Fixed body of a cryogenic stage, 300 a year. Load plate and screws slide ±1.5 along x above z 8.7. Datum: centre of underside, mm.
- Room: 18 × 18.
- Mounting: M1.6, 11.5 square, from below or by screwdriver through the plate.
- Moving bar: y −4.15 to −1.15, above z 2.5, reaching x ±9. Under it a sensor plate 4.1 × 0.65, x −8 to 2.5; leads leave at +x.
- Also sliding with the plate, travel included: the bar's wiper, under it down to z 1.8; the bar's rail and stop, x −6.5 to 7.4, y from −4.95, above z 4.7; the rail's shoulder behind the stop, on to x 8.3, y from −4.4, above z 7.4; a clamp, x −7 to −0.4 (from −6.4 behind y 1.9), y −1.15 to 2.4, above z 2.65; its spring and screw, x −6.45 to −0.95, y to 4.6, z 2.65 to 5.15; a keel, x −6.4 to 5.6, y 2.4 to 3.4, and its rail, x ±6.5, y 3.4 to 4.7, both above z 5.3.
- Raceway block: 6.8 long, foot z 2.5, back y −7. Its raceway: 10 long, z 4.7 to 7.3.
- Rail holder, entering from behind: 6 long, y 5 to 7.9, foot z 2.5; screws from below at x ±1.6, y 6.3. Its rail: 10 long, z 5.3 to 7.9.
- Actuator, axis y 0.6, z 6: flange x 5.6 to 8, y −1 to 4.5; M1.6 at (y, z) 1.2, 1.7 and 3.3, 3.8; frame 2.4 × 5.6. Rod tip at x −7.4: steady sideways, free along x.
- Screwdriver access from behind: x −5.2, z 3.9.
- Vacuum, 2 K, 30 T.

Non-magnetic, light and close to ceramic in shrinkage: titanium grade 2, milled from a block. Pockets open upward and have round corners. The body is 16 × 16 × 8.5 with a 2.5 floor and 0.5 walls.

- A 4.3 wide channel runs out through both ends, so the bar can overhang. Its floor at z 1.1 takes the sensor plate.
- The front wall is doubled to 1.0 behind the raceway block.
- The back wall opens 6.2 wide for the holder and 10.4 for its rail.
- An anchor block takes the flange's screws and runs on beside the frame, for stiffness.
- A slot frees the −x end wall from the floor. Two webs, 0.2 thick, let it give along x while it holds the rod's tip sideways. They are wire cut, because a milling cutter would push them away.
- Two threads on one diagonal serve screws from below; two keyholes on the other hold screws driven from above.

The part in CadQuery (millimetres):

```python
"""Base."""

import math

import cadquery as cq

SIDE, CORNER_R = 16, 1.5
BASE_H = 8.5
WALL, FLOOR = 0.5, 2.5
HALF = SIDE / 2
INNER = HALF - WALL
TRAVEL = 3
PLAY = 0.1
ROOM = 0.2
POCKET_R = 0.8  # inside corners
THREAD_D = 1.6
CORE_D = 1.25
CLEAR_D = 1.8
SCREW_L = 3.5
HEAD_BORE = 2.7
MOUNT_PITCH = 11.5  # the load plate's too: its screws end at z 8.7 or above, and down to z 8 could meet nothing but the titanium wall
MOUNT_TAP, CHIP_ROOM = 3.2, 0.6  # depths
KEYHOLE_D, KEYHOLE_L, KEYHOLE_SEAT, KEYHOLE_ANGLES = 3.1, 2.3, 1.1, (-45, 180)
CHANNEL_W, CHANNEL_Y, CHANNEL_Z = 4.3, -2.4, 1.1
CHANNEL_BACK = CHANNEL_Y + CHANNEL_W / 2
ROW_Y, ROW_GAP, BACK_ROW_Z = 5.2, 1, 6.6
RACE_L = 10
RACE_H = 2.6
RACE_T = 1.3
RACE_OUT = ROW_Y + ROW_GAP / 2 + RACE_T
BACKING_L, BACKING_Z, BACKING_ANGLE = 6.6, 7.5, 30  # the front wall is thicker behind the block
HOLDER_L = 6
FOOT_H = 1.6
FOOT_SCREW_Y, FOOT_SCREW_PITCH = 6.3, 3.2
FOOT_SCREW_Z = FLOOR + FOOT_H - SCREW_L
SILL_Z = BACK_ROW_Z - RACE_H / 2 - ROOM
SLOT_H, SLOT_END = 1, 5.8
PAD_Y, PAD_W, WEB_L, WEB_T = 4.2, 1.8, 0.5, 0.2
WINDOW_W = 0.5  # slit through the floor behind the pad
RIB_T = 0.6
RIB_L = 0.9
RIB_Y, SLOT_DEPTH = PAD_Y - PAD_W / 2 - WEB_L - RIB_T, WALL + RIB_L + PLAY
DRIVE_Y, DRIVE_Z = 0.6, 6
STACK_L = 5
INSULATOR_T = 0.5
FLANGE_W, FLANGE_T, FLANGE_Y = 5.5, 2.4, -1  # thick, because its bending takes from the short cold stroke
NEST_L = 1
BUTTRESS_X, BUTTRESS_Y = 0, 4.3  # the anchor block runs on beside the frame to this corner
FLANGE_SCREWS, FLANGE_TAP, VENT_D = [(1.2, 1.7), (3.3, 3.8)], 2.4, 0.5  # y and z; depth
FRAME_W, FRAME_H, YOKE_T = 2.4, 5.6, 0.6
ANCHOR_X = HALF - FLANGE_T
FRAME_L = STACK_L + 2 * INSULATOR_T + ROOM - NEST_L
YOKE_X = ANCHOR_X - FRAME_L - YOKE_T
TRENCH_Y, TRENCH_Z = DRIVE_Y + FRAME_W / 2 + ROOM, DRIVE_Z - FRAME_H / 2 - ROOM
VENT = (ANCHOR_X - FLANGE_TAP - CHIP_ROOM / 2, FLANGE_SCREWS[0][0])
CLAMP_L = 3.6
SCREW_DROP = 2.1
CLAMP_X = YOKE_X - ROOM - (TRAVEL + CLAMP_L) / 2
SCREW_Z = DRIVE_Z - SCREW_DROP
ACCESS_D, ACCESS_X = 1.6, CLAMP_X - TRAVEL / 2  # screwdriver hole in the back wall
SENSOR_L = 10.5
TROUGH_W = 3
TROUGH_Z = 0.6


def row(count, pitch, middle=0):
    """Evenly spaced places about a middle."""
    return [middle + (i - (count - 1) / 2) * pitch for i in range(count)]


def bores(places, diameter, depth):
    """Round cutters going up from the underside."""
    return cq.Workplane("XY").pushPoints(places).circle(diameter / 2).extrude(depth)


TAPPED = [(x, x) for x in row(2, MOUNT_PITCH)]
KEYHOLES = [((x, -x, 0), angle) for x, angle in zip(row(2, MOUNT_PITCH), KEYHOLE_ANGLES)]
FOOT_SCREWS = [(x, FOOT_SCREW_Y) for x in row(2, FOOT_SCREW_PITCH)]

anchor = HOLDER_L / 2 + PLAY
base = cq.Workplane("XY").rect(SIDE, SIDE).extrude(BASE_H).edges("|Z").fillet(CORNER_R)
rib = cq.Workplane("XY", origin=(-INNER, RIB_Y, FLOOR)).box(RIB_L, RIB_T, BASE_H, centered=False)
bay = (
    cq.Workplane("XY", origin=(0, 0, FLOOR))
    .rect(2 * INNER, 2 * INNER)
    .extrude(BASE_H)
    .edges("|Z")
    .fillet(CORNER_R - WALL)
    .cut(rib)
    .edges("|Z")
    .edges(cq.selectors.NearestToPointSelector((-INNER, RIB_Y, FLOOR + BASE_H / 2)))
    .fillet(POCKET_R)
)
channel = cq.Workplane("XY", origin=(0, CHANNEL_Y, CHANNEL_Z)).rect(SIDE, CHANNEL_W).extrude(BASE_H)
base = base.cut(bay).cut(channel)

# Backing of the guide block, and the opening for the back rail and its holder
backing_top = BACKING_L / 2 - (INNER - RACE_OUT) / math.tan(math.radians(BACKING_ANGLE))
backing = (
    cq.Workplane("XY")
    .polyline(
        [
            (-BACKING_L / 2, -INNER),
            (BACKING_L / 2, -INNER),
            (backing_top, -RACE_OUT),
            (-backing_top, -RACE_OUT),
        ]
    )
    .close()
    .extrude(BACKING_Z)
)
base = base.union(backing)
for length, z in (RACE_L + 2 * ROOM, SILL_Z), (2 * anchor, FLOOR):
    base = base.cut(cq.Workplane("XY", origin=(0, HALF - WALL / 2, z)).rect(length, WALL).extrude(BASE_H))

# Anchor block with the seat of the rod's flange, and the trough for the sensor leads
trench = cq.Workplane("XY", origin=(BUTTRESS_X, CHANNEL_BACK, TRENCH_Z)).box(
    INNER - BUTTRESS_X, TRENCH_Y - CHANNEL_BACK, BASE_H, centered=False
)
block = (
    cq.Workplane("XY")
    .polyline(
        [
            (BUTTRESS_X, CHANNEL_BACK),
            (INNER, CHANNEL_BACK),
            (INNER, INNER),
            (anchor, INNER),
            (anchor, BUTTRESS_Y),
            (BUTTRESS_X, BUTTRESS_Y),
        ]
    )
    .close()
    .extrude(SILL_Z)
    .edges("|Z")
    .edges(cq.selectors.NearestToPointSelector((anchor, BUTTRESS_Y, SILL_Z / 2)))
    .fillet(POCKET_R)
    .cut(trench)
)
seat = cq.Workplane("XY", origin=(ANCHOR_X, FLANGE_Y - PLAY, 0)).box(
    FLANGE_T, FLANGE_W + 2 * PLAY, BASE_H, centered=False
)
base = base.union(block).cut(seat)
for place, depth in zip(FLANGE_SCREWS, (FLANGE_TAP + CHIP_ROOM, ANCHOR_X - BUTTRESS_X)):
    flange_face = cq.Workplane("YZ", origin=(ANCHOR_X, 0, 0)).center(*place)
    base = base.cut(flange_face.circle(THREAD_D / 2).extrude(-FLANGE_TAP, combine=False))
    base = base.cut(flange_face.circle(CORE_D / 2).extrude(-depth, combine=False))
base = base.cut(bores([VENT], VENT_D, FLANGE_SCREWS[0][1]))
trough = (
    cq.Workplane("XY", origin=(SENSOR_L - HALF / 2, CHANNEL_Y, TROUGH_Z))
    .slot2D(HALF, TROUGH_W)
    .extrude(FLOOR)
)
base = base.cut(trough)

# The slot frees the end wall, and two reliefs leave the pad's webs
slot = (
    cq.Workplane("YZ", origin=(-HALF, (CHANNEL_Y + SLOT_END) / 2, FLOOR + SLOT_H / 2))
    .slot2D(SLOT_END - CHANNEL_Y, SLOT_H)
    .extrude(SLOT_DEPTH)
)
window = (
    cq.Workplane("XY")
    .center(-INNER + WINDOW_W / 2, PAD_Y)
    .rect(WINDOW_W, PAD_W + 2 * WEB_L)
    .extrude(BASE_H)
)
reliefs = (
    cq.Workplane("XY")
    .pushPoints([(WEB_T - HALF + WALL / 2, y) for y in row(2, PAD_W + WEB_L, PAD_Y)])
    .rect(WALL, WEB_L)
    .extrude(BASE_H)
)
base = base.cut(slot).cut(window).cut(reliefs)

# Keyholes on one diagonal and threads on the other, the holder's screws and the screwdriver hole
keyhole = bores([(KEYHOLE_L, 0)], KEYHOLE_D, KEYHOLE_SEAT)
for width, z in (CLEAR_D, 0), (KEYHOLE_D, KEYHOLE_SEAT):
    keyhole = keyhole.union(
        cq.Workplane("XY", origin=(KEYHOLE_L / 2, 0, z)).slot2D(KEYHOLE_L + width, width).extrude(FLOOR - z)
    )
for place, angle in KEYHOLES:
    base = base.cut(keyhole.rotate((0, 0, 0), (0, 0, 1), angle).translate(place))
base = base.cut(bores(TAPPED, THREAD_D, MOUNT_TAP)).cut(bores(TAPPED, CORE_D, BASE_H))
base = base.cut(bores(FOOT_SCREWS, HEAD_BORE, FOOT_SCREW_Z)).cut(bores(FOOT_SCREWS, CLEAR_D, BASE_H))
access = cq.Workplane("XZ", origin=(ACCESS_X, HALF, SCREW_Z)).circle(ACCESS_D / 2).extrude(WALL)
base = base.cut(access)

result = base
```
